- A pair of these runs fore and aft under a drone and carries a camera mount that can be slid along to balance the aircraft.
- Datum: middle of the rail, y toward the tail.
- Hangers at y = ±235, 16 mm wide, bored 10.4 and bonded on.
- Two mount clamps, 12 mm wide, bored for 10 mm, normally at y = −115 and −51.
- A push-on end cap covers the last 16 mm at each end.
- Load on the pair: 30 N, and 14 times that for a moment in a hard landing. It must not stay bent.
- Mud, rain, 0 to 40 °C.
- 200 a year, as light as possible.

The clamps must slide, so the rail is a plain round tube of 10 mm without holes. The landing settles wall and alloy.

Each rail carries 15 N at two points in a span of 470 mm. With the mount in its normal place, the largest moment is 1,390 N mm at the rear clamp. A 0.8 mm wall has a section modulus of 49 mm³, so the stress is 28 MPa at rest and about 390 MPa at 14 times the load, or 430 MPa with the mount slid to mid-span. 6061-T6 yields at about 276 and would stay bent. 7075-T6, at about 500, springs back, and the thin wall keeps the rail light.

At rest the rail sags about 1.4 mm under the mount, which does not hinder sliding.

The length is 520 mm. Beyond each hanger that leaves 17 mm: 16 for the end cap and 1 to spare. The tube is sawn to length and anodised against mud and wear from the clamps.

CAD program (CadQuery, mm):

```python
"""Payload rail. Its z runs from the front end toward the tail: the brief's y is z - 260."""

import cadquery as cq

ROD_D = 10
RAIL_L = 520
RAIL_WALL = 0.8

result = (
    cq.Workplane("XY")
    .circle(ROD_D / 2)
    .circle(ROD_D / 2 - RAIL_WALL)
    .extrude(RAIL_L)
)
```
